Please design the palm side of a prosthetic hand's shell. Objects are gripped against it: four fingers and the thumb can press with about 136 N. Positions are forward, toward the thumb and up, in mm from the centre of the wrist ring's face.

The chassis underside is at height 0 from 69 forward. M2.5 threads face down at (74, 0, 0) and (28.5, -9.5, -9.5). Finger pivots lie at (104.5, 28.5, 5), (109, 9.5, 7), (100, -9.5, 5) and (92, -28.5, 5). Round each, a 16.4 wide hood needs a 20.1 radius to turn in, but only down to 6.2 below the pivot; under it a fixed base, 9.2 wide, runs from 26 behind the pivot to 3 before it, and reaches 10 below it. The chassis also has a side lug, from 83 to 95.2 forward and out to 38.85 toward the thumb, and a flange for the thumb's upper pivot, 10 wide, from 57.2 to 62.7 forward and down to -5.

The thumb's round cover, the shroud, has a 10.2 radius about the line (17, 0), from 17 to 56.4 forward. It swings from 10° across the palm to 85° out, and a screw head on its outer side stands 12.1 sideways from the axis. A circuit board above, underside at 12.6, needs a shield from the thumb. The thumb's leads enter the palm at 36 forward, and a side strip's 2.4 peg at 66.4, height 0. The seam with the back's cover, the fairing, runs 9.5 up, 3.2 from 61 to 69 forward, then 7.8. Yearly need: 25.

Two jobs set the shape: taking the grip, and closing off the swinging thumb. A closed pocket inside a curved shell suits powder printing, and 25 a year would not carry a mould, so it is PA12.

From 72 mm forward the cover is solid and lies against the chassis, which takes the 136 N directly. Its front forms four lobes, one under each knuckle, with edges rounded by 5.5 mm. Behind that it is a 1.5 mm shell.

The thumb's pocket has an 11.4 mm radius, for 1.2 mm of play. Its wall is 0.9 mm, so the roof passes just below the board. At its full thickness the roof would leave a gap of only 0.08 mm at the board's edge, and powder printing can stray by about 0.3 mm, so it could press on the board. The roof is therefore cut flat at 12.2 up, as far as 0.5 mm past that edge, for a gap of 0.4 mm. This leaves about 0.5 mm of wall at the thinnest, in a strip that only shields the board and carries no load. The pocket runs 10° past the end of the swing, because the screw head stands out further than the round cover. A slot of 12 x 11 mm lets the thumb's leads through.

Two sunk screws from below hold it, on 2 mm floors, one in the solid part and one in a 7.4 mm post. A 2.7 mm hole takes the strip's peg.

The part in CadQuery (millimetres):

```python
"""Palm cover."""

import math
import cadquery as cq

FINGERS = {"index": (104.5, 28.5, 5, 56), "middle": (109, 9.5, 7, 17), "ring": (100, -9.5, 5, 17), "little": (92, -28.5, 5, 17)}
FINGER_PITCH = 19
THUMB_Y, THUMB_X, THUMB_OUT = 17, 46, 21.5  # the swing axis; the flexion pivot along it and out from it
SWING_RANGE = (-10, 85)
BASE_SCREW_X = -THUMB_OUT
BASE_W = 9.2
BASE_DEEP = 10
HOOD_ROOM = 16.7
TAIL_BACK = BASE_SCREW_X - 4.5
CORNER = 1.6
KNUCKLE_W = 16.4
KNUCKLE_EDGE = 3.5
HOOD_SWEEP = 20.1
PLATFORM_X, PLATFORM_T, PLATFORM_R, PLATFORM_AT = 8, 8, 21.5, (1, -1)
PALM_X = PLATFORM_X + PLATFORM_T
WRIST_ROW = (PLATFORM_AT[0] - PLATFORM_R, PLATFORM_AT[0] + PLATFORM_R, PLATFORM_AT[1] - PLATFORM_R, PLATFORM_AT[1] + PLATFORM_R, (2, 2), PLATFORM_AT[1])
HAND = [(6, *WRIST_ROW), (PALM_X, *WRIST_ROW), (28, -24, 26, -21, 21, (2.5, 2.4), 1), (43, -30, 31.5, -16, 22.7, (3.2, 2.8), 4), (58, -35, 36, -12.5, 25.6, (3.8, 3.4), 6),
        (72, -38.5, 38.5, -10.5, 28.4, (4.4, 4.2), 7), (86, -39, 39, -10, 31, (4.8, 4.6), 7), (97, -39, 39, -9.6, 31.6, (4.8, 4.8), 7), (116, -39, 39, -9, 27, (4.8, 4.8), 7)]
COVER_WALL, SEAM = 1.5, 0.1
PARTING = [(0, 9.5), (57.5, 9.5, 2), (61.5, 3.2, 2.5), (69, 3.2), (70, 7.8), (130, 7.8)]  # the fairing's lower edge, x and z
PAD_TOP, PAD_FRONT, PAD_UNDER, PAD_SLOPE, PAD_L, PAD_W, PAD_R = -6.2, 2.5, -6.4, 13, 45, 21, 5.5  # the pad has a lobe under each knuckle
BROW = [(-2.5, PAD_TOP), (-5, -3.5), (-6, 3, 3), (-3, 6, 6), (0, 13, 20), (2.7, 22.6, 3), (-5, 33)]  # the covers' front edge, about a knuckle
CHASSIS_TOP = 10.5
SPINE_Y = (-15, -4)
FOOT_UNDER = -9.5
HEAD_W = 36.8
LUG_X, LUG_HALF = (THUMB_X + BASE_DEEP + 1.2, THUMB_X + BASE_DEEP + 6.7), 5
PALM_SCREWS = [(74, 0, 0), (28.5, -9.5, FOOT_UNDER)]
SIDE_LUG_X = (83, 95.2)
SIDE_LUG_Y = (37.05, 38.85)
BOSS_D = 7.4
BOSS_FLOOR = 2
BAND_Y = 40.1
BAND_PEG = (66.4, 0)
BAND_PEG_D = 2.4
PAD_X = 72
SHROUD_R = 10.2
POCKET_PLAY = 1.2
POCKET_OVER = 10
POCKET_WALL, ROOF_END, LEAD_SLOT = 0.9, 54.5, (30, 42, -5, 6)
ROOF_TOP, ROOF_FLAT = 12.2, 19.5  # the roof's height under the board, and how far toward the thumb it is cut to that: 0.5 past the board's edge


def section(x, y0, y1, z0, z1, above, below, mid):
    """The outline across X at x: y0 to y1 wide at height mid, z0 to z1 high. above, below: 2 an ellipse, 3 full, 6 nearly square."""
    y, half, edges = (y0 + y1) / 2, (y1 - y0) / 2, []
    for high, power in ((z1 - mid, above), (z0 - mid, below)):
        turns = [k * math.pi / 400 for k in range(401)]
        rise = [abs(math.sin(t)) ** (2 / power) if 0 < k < 400 else 0 for k, t in enumerate(turns)]
        fine = [cq.Vector(x, y + half * math.copysign(abs(math.cos(t)) ** (2 / power), math.cos(t)), mid + high * r) for t, r in zip(turns, rise)]
        run = [0]
        for a, b in zip(fine, fine[1:]):
            run.append(run[-1] + (b - a).Length)
        points = [fine[0]]
        for k in range(1, 12):
            s = run[-1] * k / 12
            i = sum(r <= s for r in run) - 1
            points.append(fine[i] + (fine[i + 1] - fine[i]) * ((s - run[i]) / (run[i + 1] - run[i])))
        points.append(fine[-1])
        ways = [cq.Vector(0, 0, math.copysign(run[-1] / 12, way * high)) for way in (1, -1)]
        edges.append(cq.Edge.makeSpline(points, tangents=ways, parameters=list(range(13)), scale=False))
    return cq.Wire.assembleEdges(edges)


def eased(flat, steps, count):
    """Rows of numbers at even steps, on curves that pass through the given ones and never overshoot them: a loft through uneven sections bulges."""
    rates = [[(v - u) / h for u, v in zip(a, b)] for a, b, h in zip(flat, flat[1:], steps)]
    slopes = [rates[0], *([2 * p * q / (p + q) if p * q > 0 else 0 for p, q in zip(a, b)] for a, b in zip(rates, rates[1:])), rates[-1]]
    out = []
    for i in range(count):
        s, k = i * sum(steps) / (count - 1), 0
        while k < len(steps) - 1 and s > steps[k]:
            s, k = s - steps[k], k + 1
        t, h = s / steps[k], steps[k]
        out.append([(1 + 2 * t) * (1 - t) ** 2 * a + t * (1 - t) ** 2 * h * p + t * t * (3 - 2 * t) * b + t * t * (t - 1) * h * q for a, b, p, q in zip(flat[k], flat[k + 1], slopes[k], slopes[k + 1])])
    return out


def polar(r, angle):
    return r * math.cos(math.radians(angle)), r * math.sin(math.radians(angle))


def outline(corners):
    """A flat shape through corners (x, y), or (x, y, radius) where one is rounded."""
    points = [c[:2] for c in corners]
    flat = cq.Sketch().polygon([*points, points[0]])
    for x, y, *radius in corners:
        if radius:
            flat = flat.reset().vertices(cq.selectors.NearestToPointSelector((x, y, 0))).fillet(radius[0]).reset()
    return flat


def block(x0, x1, y0, y1, z0, z1):
    return cq.Workplane("XY", origin=(x0, y0, z0)).box(x1 - x0, y1 - y0, z1 - z0, centered=False)


def side(x=0, y=0, z=0):
    """The plane of a side view, x and z; it faces -y."""
    return cq.Workplane("XZ", origin=(x, y, z))


def chassis_plan():
    """The chassis from above: a spine from the wrist, and a head that steps back behind each knuckle."""
    front = [(x - HOOD_ROOM, y) for x, y, *_ in FINGERS.values()]
    steps = []
    for (xa, ya), (xb, _) in zip(front, front[1:]):
        steps += [(xa, ya - FINGER_PITCH / 2, CORNER), (xb, ya - FINGER_PITCH / 2, CORNER)]
    lug, (root, end), (inner, outer) = THUMB_Y + LUG_HALF, SIDE_LUG_X, SIDE_LUG_Y
    return [(PALM_X, SPINE_Y[0]), (PALM_X, SPINE_Y[1]), (LUG_X[0], SPINE_Y[1], 4.5), (LUG_X[0], lug, 1), (65, lug, 3.2), (65, 31, 2), (76, HEAD_W, 3), (root - 2, HEAD_W, 3.2), (root, outer, 1),
            (end, outer, 0.5), (end, inner, 0.5), (front[0][0], inner, CORNER), *steps, (front[3][0], -35, 1), (67, -35, 3), (58, -28, 4), (52, SPINE_Y[0], 6)]


def hand_body(inset=0):
    """The hand's smooth solid along X. With inset: the room inside a wall of that thickness, which runs past the open ends."""
    rows = [(*r[:5], *r[5], r[6]) for r in HAND]
    if inset:
        near = [(rows[max(k - 1, 0)], rows[min(k + 1, len(rows) - 1)]) for k in range(len(rows))]
        rows = [(r[0], *(r[i] + inset * math.hypot(1, (b[i] - a[i]) / (b[0] - a[0])) * (1 if i % 2 else -1) for i in range(1, 5)), *r[5:]) for r, (a, b) in zip(rows, near)]
        rows[0] = (rows[0][0] - 0.5, *rows[0][1:])
        rows[-1] = (rows[-1][0] + 0.5, *rows[-1][1:])
    steps = [math.hypot(b[0] - a[0], max(abs(v - u) for u, v in zip(a[1:5], b[1:5]))) for a, b in zip(rows, rows[1:])]
    return cq.Workplane(obj=cq.Solid.makeLoft([section(*r) for r in eased(rows, steps, 20)]))


def thumb_fan(half):
    """All that the shroud passes through as the thumb swings, about the swing axis."""
    def at(swing, out, aside):
        (xa, ya), (xb, yb) = polar(out, swing - 90), polar(aside, swing)
        return xa + xb, ya + yb

    first, last = SWING_RANGE[0], SWING_RANGE[1] + POCKET_OVER
    return [at(first, 0, -half), at(first, 45, -half), at((first + last) / 2, 70, 0), at(last, 45, half), at(last, 0, half)]


def thumb_window(wall=0):
    room, length = SHROUD_R + POCKET_PLAY + wall, LUG_X[0] + wall - PALM_X
    return (
        cq.Workplane("YZ", origin=(PALM_X, THUMB_Y, 0))
        .polyline(thumb_fan(room)).close().extrude(length)
        .moveTo(0, 0).circle(room - 0.05).extrude(length)
    )


def beyond_knuckles():
    """What lies in front of the covers' edge, which steps from finger to finger."""
    front = cq.Workplane()
    brow = outline([*BROW, (40, BROW[-1][1]), (40, BROW[0][1])])
    for x, y, z, *_ in FINGERS.values():
        outer = 8 * (abs(y) > FINGER_PITCH)
        width = FINGER_PITCH + outer
        front = front.union(side(x, y + math.copysign(outer / 2, y) + width / 2, z).placeSketch(brow).extrude(width))
    return front


def knuckle_rooms():
    """The sweep of each hood, and the base under it."""
    rooms = cq.Workplane()
    for x, y, z, *_ in FINGERS.values():
        half = KNUCKLE_W / 2 + 0.4
        drum = (
            side(x, y + half, z).circle(HOOD_SWEEP).extrude(2 * half)
            .edges("%CIRCLE").fillet(KNUCKLE_EDGE)
            .cut(block(x - 30, x + 30, y - FINGER_PITCH, y + FINGER_PITCH, z - 30, z + PAD_TOP))
        )
        base = block(x + TAIL_BACK - 0.3, x + 10, y - BASE_W / 2 - 0.3, y + BASE_W / 2 + 0.3, z - BASE_DEEP - 0.3, z)
        rooms = rooms.union(drum).union(base)
    return rooms


def below_parting(lift):
    flat = outline([*PARTING, (PARTING[-1][0], -40), (0, -40)])
    return side(0, 50, lift).placeSketch(flat).extrude(100)


def palm_pad():
    """All that lies behind the pad's four rounded lobes, whose folds run out toward the wrist."""
    pad = block(0, PAD_X, -50, 50, -50, 50)
    for x, y, *_ in FINGERS.values():
        front, back = x + PAD_FRONT, x + PAD_FRONT - PAD_L
        lobe = (
            side(0, y + PAD_W / 2)
            .polyline([(back, PAD_UNDER - polar(PAD_L, PAD_SLOPE)[1]), (front, PAD_UNDER), (front, CHASSIS_TOP), (back, CHASSIS_TOP)]).close()
            .extrude(PAD_W)
            .edges().filter(lambda e: e.Center().x > back + 1 and e.Center().z < CHASSIS_TOP - 1).fillet(PAD_R)
        )
        pad = pad.union(lobe)
    return pad


room = hand_body(COVER_WALL).cut(thumb_window(POCKET_WALL))  # the thumb swings in a closed pocket
for x, y, z in PALM_SCREWS:
    room = room.cut(cq.Workplane("XY", origin=(x, y, z)).circle(BOSS_D / 2).extrude(-30))
room = room.cut(block(PAD_X, 120, -50, 50, -20, 0))  # the pad under the knuckles is solid, and lies on the chassis

# the pocket's roof lies inside the fairing, under the board
roof = (
    thumb_window(POCKET_WALL)
    .intersect(hand_body(COVER_WALL + 3 * SEAM))
    .intersect(block(PALM_X + SEAM, ROOF_END, 0, 50, 0, 20))
    .cut(block(PALM_X, ROOF_END + 1, -1, ROOF_FLAT, ROOF_TOP, ROOF_TOP + 5))  # keeps it 0.4 clear of the board
)

cover = (
    hand_body()
    .intersect(palm_pad())
    .intersect(below_parting(-SEAM))
    .cut(block(0, PALM_X + SEAM, -50, 50, -50, 50))
    .cut(beyond_knuckles())
    .cut(room)
    .cut(knuckle_rooms())
    .cut(block(PALM_X, LUG_X[0], THUMB_Y, 50, 3, 12))  # above the thumb, the window reaches the fairing
    .union(roof)
    .cut(thumb_window())
    .cut(cq.Workplane("XY").placeSketch(outline(chassis_plan())).extrude(CHASSIS_TOP))
    .cut(block(SIDE_LUG_X[0] - 2, SIDE_LUG_X[1] + 0.2, HEAD_W, BAND_Y, 0, CHASSIS_TOP))  # for the side lug
    .cut(block(LUG_X[0], LUG_X[0] + 2, THUMB_Y - LUG_HALF - 0.3, THUMB_Y + LUG_HALF + 0.3, -LUG_HALF - 0.3, CHASSIS_TOP))  # for the upper pivot's flange
    .cut(block(*LEAD_SLOT[:2], 0, THUMB_Y, *LEAD_SLOT[2:]).edges("|Y").fillet(2))  # for the thumb's leads
)
for x, y, z in PALM_SCREWS:
    under = cq.Workplane("XY", origin=(x, y, z - 20))
    cover = cover.cut(under.circle(1.45).extrude(20).union(cq.Workplane("XY", origin=(x, y, z - 20)).circle(2.5).extrude(20 - BOSS_FLOOR)))
cover = cover.cut(side(BAND_PEG[0], BAND_Y, BAND_PEG[1]).circle(BAND_PEG_D / 2 + 0.15).extrude(8))

result = cover
```
